Between a drive pack and the snake arm in front of it stands a neck, 195 mm long. It carries the arm and lets its ropes swing inward round it.

Zero is the pack's front plate; angles are from the top.

- At 0: a seat in the plate, 35 mm across and 3.5 deep. At 195: the arm's root disc, with a 35 mm pilot 3 mm long that points back.
- Six M8 studs run from the disc, through the neck, to nuts behind the plate: 47 mm circle, first at 30°.
- A 4 mm dowel at each end, radius 25, at 180°.
- A rope guide slides over the neck from 151 to 195, held by a 6 x 6 x 18 key at 167, 0°.
- A cable loom passes the middle through 30 mm.
- Lead holes in the plate begin at radius 32.2; keep them open.

Worst load: 600 N m at the plate and 15 kN of compression. Five a year.

Studs, loom and lead holes nearly fix the section. With 64 mm outside and a 30 mm bore, the six 9 mm stud holes sit in the middle of the wall, with 4 mm of metal inside and outside them, and the lead holes stay just open.

I turn it from 7075-T6. The section less its holes has 676,000 mm⁴, so 600 N m makes 28 MPa and the compression adds 7. Strength is ample; the thick wall buys stiffness at the arm's root, where every tilt grows toward the tip.

A 3 mm pilot at the rear and a 35 mm socket at the front centre the joints, so the studs only clamp. The 195 mm stud holes are drilled from both ends, because a 9 mm drill wanders over that length. Each end has a 6 mm deep dowel hole, and the key seat is 3.5 deep.

The part in FreeCAD (millimetres):

```python
"""Arm stem. The six studs of the snake's root disc pass through it, to nuts behind the front plate.

The brief's zero, the front plate's face, lies at z = 557 here; z points to the arm, and x to the top.
"""

import math
import FreeCAD as App
import Part
from FreeCAD import Vector

TIGHT = 0.02
SNUG = 0.03
LEAD_IN = 0.5
CLEAR = {2.5: 2.9, 3: 3.4, 4: 4.5, 5: 5.5, 6: 6.6, 8: 9, 10: 11, 12: 13.5, 16: 17.5, 20: 22, 24: 26}
KEY_WIDE, KEY_HIGH, KEY_LONG, KEY_SUNK = 6, 6, 18, 3.5  # DIN 6885 A
X = Vector(1, 0, 0)
Z = Vector(0, 0, 1)


def ring(d, count, z=0):
    """Places on a bolt circle; the first lies half a step from x."""
    angles = [math.radians((180 + 360 * k) / count) for k in range(count)]
    return [Vector(d / 2 * math.cos(a), d / 2 * math.sin(a), z) for a in angles]


def turn(points):
    """Revolves a half section of (radius, z) about the z axis."""
    corners = [Vector(r, 0, z) for r, z in points]
    face = Part.Face(Part.makePolygon(corners + corners[:1]))
    return face.revolve(Vector(0, 0, 0), Z, 360)


def bush(d, bore, z0, z1, edge=LEAD_IN):
    """The half section of a ring or pin with its outer edges broken."""
    return [(bore / 2, z0), (d / 2 - edge, z0), (d / 2, z0 + edge), (d / 2, z1 - edge), (d / 2 - edge, z1), (bore / 2, z1)]


def key(d, middle):
    """A key with round ends, on the floor of its seat in a shaft."""
    x, r, h = d / 2 - KEY_SUNK, KEY_WIDE / 2, KEY_LONG / 2
    low, high = middle - h + r, middle + h - r
    edges = [
        Part.LineSegment(Vector(x, -r, low), Vector(x, -r, high)).toShape(),
        Part.Arc(Vector(x, -r, high), Vector(x, 0, middle + h), Vector(x, r, high)).toShape(),
        Part.LineSegment(Vector(x, r, high), Vector(x, r, low)).toShape(),
        Part.Arc(Vector(x, r, low), Vector(x, 0, middle - h), Vector(x, -r, low)).toShape(),
    ]
    return Part.Face(Part.Wire(edges)).extrude(X * KEY_HIGH)


PACK_PILOT_H = 3
FRONT_PLATE_Z, FRONT_PLATE_T = 545, 12
STEM_Z = FRONT_PLATE_Z + FRONT_PLATE_T
STEM_D = 64
STEM_PCD = 47
STEM_PILOT = 35
BORE = 30
STEM_DOWEL_X, SMALL_DOWEL = -25, (4, 12)
ROOT_Z = 752
STEM_KEY_Z = 724
STEM_SEAT_H = PACK_PILOT_H + 0.5


def stem_pilot(face):
    """The half section of a pilot that stands back from a face, on the stem and on the root disc."""
    return [*bush(STEM_PILOT - SNUG, BORE, face - PACK_PILOT_H, face)[:3], ((STEM_PILOT - SNUG) / 2, face)]


STEM = [*stem_pilot(STEM_Z), *bush(STEM_D, 0, STEM_Z, ROOT_Z)[1:-1], (STEM_PILOT / 2 + LEAD_IN, ROOT_Z), (STEM_PILOT / 2, ROOT_Z - LEAD_IN),
        (STEM_PILOT / 2, ROOT_Z - STEM_SEAT_H), (BORE / 2, ROOT_Z - STEM_SEAT_H)]
STEM_DOWELS = [(Vector(STEM_DOWEL_X, 0, STEM_Z), Z), (Vector(STEM_DOWEL_X, 0, ROOT_Z), -Z)]

stem = turn(STEM)
for place in ring(STEM_PCD, 6, ROOT_Z):
    stem = stem.cut(Part.makeCylinder(CLEAR[8] / 2, ROOT_Z - STEM_Z, place, -Z))
for place, inward in STEM_DOWELS:
    stem = stem.cut(Part.makeCylinder((SMALL_DOWEL[0] - TIGHT) / 2, SMALL_DOWEL[1] / 2, place, inward))
stem = stem.cut(key(STEM_D, STEM_KEY_Z))

result = stem
Part.show(result)
```
